- Roof of a small racing quadcopter; the battery is strapped on it.
- Origin at the board stack's centre, nose towards -x, mm.
- Rests on M3 posts at (-47.5, ±9) and (38.8, ±6.4); a spare post may stand at (-19.5, 0).
- M2 accessory screws: (-20, ±10.2), (21.5, ±8.2).
- Camera supports push up tabs, 3.6 x 1.5 and 1.9 high, at x = -38.9 and -28.9, y = ±10.3. No play.
- A 10 mm lens tilts up to 50° about a pivot at x = -37.7, 10.2 below the underside.
- Battery 100 g, pressing with 6.5 N near the middle; strap 15 wide.
- An antenna socket with a 1/4-36 thread and a few cable ties go near the tail.
- Board screws end 1.5 below the underside.
- Stay 1 mm outside 76.2 mm propeller circles at (±43.4, ±51.7).
- 2,000 a year, light.

The 1.9 mm tabs set the thickness: in 2 mm sheet they stay just below the surface. Carbon fibre epoxy sheet, drilled and routed, is light and stiff enough for the span.

The battery bends the plate between posts 86 mm apart: 6.5 × 86 / 4 = 140 N·mm. The most stressed section, beside the middle window and the strap slots, has about 8.5 mm³, so the stress is 16 MPa. The sag is about 0.2 mm, well short of the board screws.

The nose is notched back to x = -39.7, where the lens's upper edge passes at 50° with almost no clearance. The two prongs beside the notch reach the front posts.

Slots of 15.5 x 1.5 mm take the strap. The tab slots are 4.6 x 1.6 mm with half-round ends, which grip the tabs' corners. The antenna hole is 6.5 mm with a key slot, and four small slots round it take the ties. The tail ends in a fork.

CAD program (build123d, mm):

```python
"""Top plate."""

from build123d import *

UP = (0, 0, 1)
TOP_T = 2
CAMERA_T = 1.5
M2_HOLE = 2.2
M3_HOLE = 3.2
QUARTERS = [(-1, -1), (-1, 1), (1, 1), (1, -1)]  # front left, front right, rear right, rear left
FRONT_X, FRONT_Y = -47.5, 9
REAR_X, REAR_Y = 38.8, 6.4
CAMERA_GAP = 19.1  # 19 mm micro camera; its side screws spring the plates onto it
CAMERA_X = -33.9  # middle of the camera plates
CAMERA_Y = (CAMERA_GAP + CAMERA_T) / 2
TAB_PITCH = 10
SLOT_L, SLOT_W = 4.6, CAMERA_T + 0.1
SPARE_POST_X = -19.5  # M3 hole for a fifth standoff
FRONT_BAY_X, FRONT_BAY_Y = -20, 10.2  # M2 holes for accessories
REAR_BAY_X, REAR_BAY_Y = 21.5, 8.2


def flipped(corners):
    """The same corners on the other side of the x axis, in reverse order."""
    return [(x, -y, r) for x, y, r in reversed(corners) if y]


def turned_round(corners):
    """The same corners on the other side of the y axis, in reverse order."""
    return [(-x, y, r) for x, y, r in reversed(corners) if x]


def kite(front, shoulder, rear, half_width, r=0.8):
    """Half of a four-cornered window on the x axis."""
    return [(front, 0, r), (shoulder, half_width, r), (rear, 0, r)]


STANDOFFS = [(x, side * y) for x, y in ((FRONT_X, FRONT_Y), (REAR_X, REAR_Y)) for side in (-1, 1)]
TAB_SLOTS = [(CAMERA_X + sx * TAB_PITCH / 2, sy * CAMERA_Y) for sx, sy in QUARTERS]
BAY_HOLES = [(x, side * y) for x, y in ((FRONT_BAY_X, FRONT_BAY_Y), (REAR_BAY_X, REAR_BAY_Y)) for side in (-1, 1)]
TOP_OUTLINE = [
    (-39.8, 0, 10), (-39.1, 5.1, 1), (-50.4, 6.3, 2.6), (-50.4, 11.7, 2.6), (-23.5, 12.8, 5), (-20.7, 13.4, 4),
    (-17, 12.2, 5), (-10.5, 12.2, 5), (-8, 12.9, 5), (6.3, 12.9, 4), (9.3, 11.5, 5), (18.3, 10.8, 5), (21, 11.5, 3),
    (24.5, 10, 5), (40.8, 9.2, 2.7), (42.5, 6.5, 2), (51, 3.6, 0.4), (51, 2.8, 0.4), (39.6, 2.2, 2),
]
TOP_CHEVRON = [(-36.7, 0, 0.8), (-32.6, 4.2, 1), (-23, 5.8, 0.6), (-28.7, 0, 0.5)]
ANTENNA_X, ANTENNA_D = 29.7, 6.5  # SMA bulkhead socket, 1/4-36
ANTENNA_KEY_L, ANTENNA_KEY_W = 4.6, 1.5
TIE_SLOT_L, TIE_SLOT_W = 2.8, 1.5
TIE_SLOTS = [(x, side * y) for x, y in ((25, 4.3), (35.6, 3)) for side in (-1, 1)]
STRAP_L, STRAP_W = 15.5, 1.5  # 15 mm battery strap
STRAP_SLOTS = [(-0.8, side * 10.6) for side in (-1, 1)]
CROSS_QUARTER = [(0, 3.2, 1), (3, 5.1, 6), (10.3, 6.3, 0.9), (10.3, 4.2, 0.9), (2.7, 0, 0.4)]
CROSS = turned_round(CROSS_QUARTER) + CROSS_QUARTER
BATTERY_KITE = kite(11, 14, 22.3, 3.6)


def profile(corners):
    """The sketch inside a ring of corners, each rounded to its own radius."""
    with BuildSketch(mode=Mode.PRIVATE) as sketch:
        with BuildLine():
            FilletPolyline([(x, y) for x, y, _ in corners], radius=[r for _, _, r in corners], close=True)
        make_face()
    return sketch.sketch


def symmetric(half):
    """The sketch of an outline that is mirrored about the x axis."""
    return profile(half + flipped(half))


def cage_features():
    """The holes for the posts and accessory screws, and the slots for the camera supports' tabs."""
    with BuildSketch(mode=Mode.PRIVATE) as cuts:
        with Locations(*STANDOFFS, (SPARE_POST_X, 0)):
            Circle(M3_HOLE / 2)
        with Locations(*BAY_HOLES):
            Circle(M2_HOLE / 2)
        with Locations(*TAB_SLOTS):
            SlotOverall(SLOT_L, SLOT_W)
    return cuts.sketch


with BuildPart() as plate:
    extrude(symmetric(TOP_OUTLINE), TOP_T, dir=UP)
    for window in (TOP_CHEVRON, CROSS, BATTERY_KITE):
        extrude(symmetric(window), TOP_T, dir=UP, mode=Mode.SUBTRACT)
    extrude(cage_features(), TOP_T, mode=Mode.SUBTRACT)
    with BuildSketch():
        with Locations((ANTENNA_X, 0)):
            Circle(ANTENNA_D / 2)
            SlotOverall(ANTENNA_KEY_L, ANTENNA_KEY_W, align=(Align.MIN, Align.CENTER))
        with Locations(*TIE_SLOTS):
            SlotOverall(TIE_SLOT_L, TIE_SLOT_W)
        with Locations(*STRAP_SLOTS):
            SlotOverall(STRAP_L, STRAP_W)
    extrude(amount=TOP_T, mode=Mode.SUBTRACT)

result = plate.part
```
